A dark recessed stripe along a machine's side ends in an arrow point, and a bright raised frame borders it. This part is one of the two sloping arms of that point. The frame's straight bars run level, 40 high and 25 deep, with their centre lines 184.5 above and below the stripe's middle. Each arm leaves its bar at 45 degrees and meets the other arm on the middle line. Joints should close without filler, and the front must line up with the bars. Behind it lies a flat steel panel that holds it, and it carries nothing but a passing knock. The yearly need is 400.

To run on from the bars, the arm needs their 40 x 25 section, so I cut it from mild steel rectangular tube with a 2 mm wall. Tube gives a flat back for bonding and weighs far less than solid bar.

The centre line is 184.5/sin 45° = 260.9 long. At the bar the direction changes by 45 degrees, so the end is mitred at 22.5. At the tip the two arms meet at a right angle, so that end is mitred at 45. The outer edge comes out at 289 and the inner one at 233.

Both cuts are square to the tube's front face, and the section is the same front and back. One sawn piece therefore serves as the upper arm and, turned over, as the lower one.

CAD program (build123d, mm):

```python
"""Point trim, drawn level: X runs along its centre line from the joint with the bar to the tip, Y through its depth, Z toward the outer edge."""

import math
from build123d import *

def pair(half, middle=0):
    return middle - half, middle + half


BAND_HALF = 205
TRIM_H = 40  # the recess is framed by rectangular tube
TRIM_D = 25
TRIM_WALL = 2
TRIM_R = 2.5
TRIM_GAP = 0.5  # to the panels' edges
TRIM_OFF = BAND_HALF - TRIM_GAP - TRIM_H / 2
POINT_ANGLE = 45
POINT_TRIM_L = TRIM_OFF / math.sin(math.radians(POINT_ANGLE))
SKETCH_PLANES = {"x": Plane.YZ, "y": Plane.XZ, "z": Plane.XY}
WAYS = {"x": Vector(1, 0, 0), "y": Vector(0, 1, 0), "z": Vector(0, 0, 1)}
CUT, CENTRE = Mode.SUBTRACT, [(0, 0)]


def push(sketch, axis, start, end, mode=Mode.ADD):
    """Extrudes a sketch from start to end along "x", "y", "z" or the normal of a plane."""
    plane, way = (axis, axis.z_dir) if isinstance(axis, Plane) else (SKETCH_PLANES[axis], WAYS[axis])
    laid = sketch.moved(Pos(way * min(start, end)) * plane.location)
    extrude(laid, amount=abs(end - start), dir=way, mode=mode)


def prism(axis, corners, start, end, mode=Mode.ADD):
    """An extruded outline; a corner is (u, v), or (u, v, radius) if it is rounded."""
    with BuildSketch() as outline:
        Polygon(*[c[:2] for c in corners], align=None)
        for u, v, radius in (c for c in corners if len(c) == 3):
            fillet(outline.vertices().sort_by(lambda at: math.hypot(at.X - u, at.Y - v))[0], radius)
    push(outline.sketch, axis, start, end, mode)


def pads(axis, spots, size, start, end, radius=0, mode=Mode.ADD):
    """Extruded rectangles, one about each spot."""
    with BuildSketch() as outline:
        with Locations(*spots):
            RectangleRounded(*size, radius) if radius else Rectangle(*size)
    push(outline.sketch, axis, start, end, mode)


def tube(axis, section, start, end, radius=None):
    w, h, wall = section
    radius = radius or 2 * wall
    pads(axis, CENTRE, (w, h), start, end, radius)
    pads(axis, CENTRE, (w - 2 * wall, h - 2 * wall), start, end, radius - wall, CUT)


length = POINT_TRIM_L
start_angle = POINT_ANGLE / 2
end_angle = 90 - POINT_ANGLE

start, end = (TRIM_H * math.tan(math.radians(angle)) for angle in (start_angle, end_angle))
with BuildPart() as part:
    tube("x", (TRIM_D, TRIM_H, TRIM_WALL), -TRIM_H, length + TRIM_H, TRIM_R)
    prism("y", [(start, -TRIM_H), (length - end, -TRIM_H), (length + end, TRIM_H), (-start, TRIM_H)], *pair(TRIM_D), Mode.INTERSECT)

result = part.part
```
